The motor speed controller of a quadcopter draws 15 A in hover and up to 90 A in bursts. This part takes its heat to the air below the main plate, and is the base of the board stack.

Datum: stack centre, on top of the main plate.

- The main plate is 2.5 mm thick. Its window is 30.5 mm square, less a 3.75 mm radius round each corner screw; a notch 23 mm wide runs on to 19 mm behind the centre.
- Four M3 x 18 screws come up through the plate on a 30.5 mm square. Boards, grommets and nuts need 12.9 mm of them above this part.
- Transistors under the speed controller cover 21.8 x 37.6 mm and rest on an insulating pad of 23 x 38 mm.
- Another plate lies 10.5 mm below the datum, open in the middle over 25 x 25 mm.
- 200 a year.

The heat starts above the main plate and the moving air is below it, so the part is a flat plate with fins through the window. I mill it from 6061-T6, which conducts well; a casting or extrusion tool would not pay at this number.

The screws set the plate's thickness: 18 - 2.5 - 12.9 leaves 2.6 mm, and I take 2.5. At 38 x 40 mm it lies under the whole thermal pad and closes the window, notch included.

The four holes are tapped M3. The screws then stand up as studs, and the heat sink stays put when the boards come off.

Five fins, 21 mm long and 1.6 mm thick, hang down 9 mm and end 1.5 mm above the lower plate. At 5 mm pitch they leave 3.4 mm gaps for air and a cutter. Their sides add 5 x 2 x 21 x 9 = 1,890 mm². The temperature in long bursts has to be tested.

CAD program (build123d, mm):

```python
"""Heat sink."""

from build123d import *

STACK = 30.5  # standard flight stack: M3 on a 30.5 square
SINK_L, SINK_W, SINK_T, SINK_RADIUS = 38, 40, 2.5, 3
FINS, FIN_T, FIN_PITCH, FIN_L, FIN_H = 5, 1.6, 5, 21, 9
TOP = (Align.CENTER, Align.CENTER, Align.MAX)
STACK_HOLES = [(a * STACK / 2, b * STACK / 2) for a in (-1, 1) for b in (-1, 1)]

with BuildPart() as sink:
    with BuildSketch():
        RectangleRounded(SINK_L, SINK_W, SINK_RADIUS)
    extrude(amount=SINK_T)
    with GridLocations(0, FIN_PITCH, 1, FINS):
        Box(FIN_L, FIN_T, FIN_H, align=TOP)
    with Locations(*STACK_HOLES):
        Hole(1.5)

result = sink.part
```
